The charging socket of a pool robot needs a cover that keeps water and grit off its contacts during a run, down to 2 m in chlorinated water, and in the sun afterwards. The socket ends in a plain round spigot, 9 mm across and 6 mm high, standing on a ring nut 13.2 mm across. A sliding switch comes within 7.7 mm of the socket's axis, just above the nut. Owners pull the cover off with wet fingers before each charge, and a thin cord of 0.9 mm keeps it from being lost. The socket is itself watertight, so the cover needn't hold pressure. 30,000 a year.

With no thread or groove on the spigot, the cap must hold by its own stretch. EPDM does that and stands chlorine and sun; it is compression moulded, parted at the mouth.

The bore is 8.4 mm, so the 9 mm spigot stretches it by 7%: enough to grip, yet easy to pull off. It is 6.5 mm deep, which leaves 0.5 mm over the spigot, so the mouth seats on the nut first. The outside is 13.2 mm, matching the nut and leaving about 1 mm to the passing switch. That gives a wall of 2.4 mm.

A nub on top, 3 mm high, holds the cord. It is smooth and narrows from 3.2 mm at its foot to 2.4 mm at its tip, so a loop tied round it would slip off and the cap could be lost. The 0.9 mm cord therefore runs through the nub, in a cross hole of 1.2 mm, its axis 1.3 mm above the nub's foot, punched after moulding; this leaves 0.8 mm of rubber on each side. The outside tapers slightly toward the top to leave its mould.

CAD program (FreeCAD, mm):

```python
"""Port cap."""

import FreeCAD as App
import Part
from FreeCAD import Vector


def turned(points):
    """Revolves (radius, height) points about an upright axis."""
    outline = Part.makePolygon([Vector(r, 0, z) for r, z in points + points[:1]])
    return Part.Face(outline).revolve(Vector(0, 0, 0), Vector(0, 0, 1), 360)


cap = turned([(4.2, 0), (6.6, 0), (6.5, 8), (5.5, 9), (1.6, 9), (1.2, 12), (0, 12), (0, 6.5), (4.2, 6.5)])
# hole for the cord, punched after moulding
cap = cap.cut(Part.makeCylinder(0.6, 4, Vector(-2, 0, 10.3), Vector(1, 0, 0)))

result = cap
Part.show(result)
```
